Four soft feet go under a 0.8 kg quadcopter, one per arm, so 200 a year. They should cost next to nothing and weigh under 5 g each.

Datum: the underside of the arm, a spruce stick 12.7 mm square, at a point 171 mm from the craft's centre. A single cable tie, 2.5 x 200 mm with a head 4.7 mm wide, goes round the arm there and must hold the foot. Expect it to pull soft material about 2 mm onto the stick.

The battery and its strap hang 43.3 mm below the datum and need 20 mm of air beneath them before the feet take load. Storage limits the foot to 90 mm below the datum. The propeller blows straight down on it. A 4 g landing puts 7.8 N on each foot, often on wet grass.

The foot has to stand at least 43.3 + 20 = 63.3 mm high. A slice of 72 mm pool noodle stands 70 mm once the tie has drawn it in by 2 mm. A 60 mm noodle would be too low.

The slice stands on its rim, with its bore level and square to the arm. The ring can then flatten on landing, and the 24 mm bore gives the tie its path, so the foot needs no hole or slot. How far it flattens under 7.8 N has to be tested.

At 30 mm wide it is more than twice the stick's width. The stick above already shades 12.7 mm of that width, so the foot hides at most 72 x 17.3 = 1,246 mm² more from the propeller, and a wider slice would hide more. In closed-cell polyethylene of 25 kg/m³ it weighs about 2.7 g and does not soak up water. Sawing the tube to length is the only operation. With one tie, a foot can lean and may need straightening by hand.

The part in CadQuery (millimetres):

```python
"""Foam foot.

Origin: the centre of the bore, 34 mm below the datum once tied. x runs along the arm, y along the bore.
"""

import cadquery as cq

FOOT_D = 72
FOOT_BORE = 24
FOOT_W = 30

result = (
    cq.Workplane("XZ")
    .circle(FOOT_D / 2)
    .circle(FOOT_BORE / 2)
    .extrude(FOOT_W / 2, both=True)
)
```
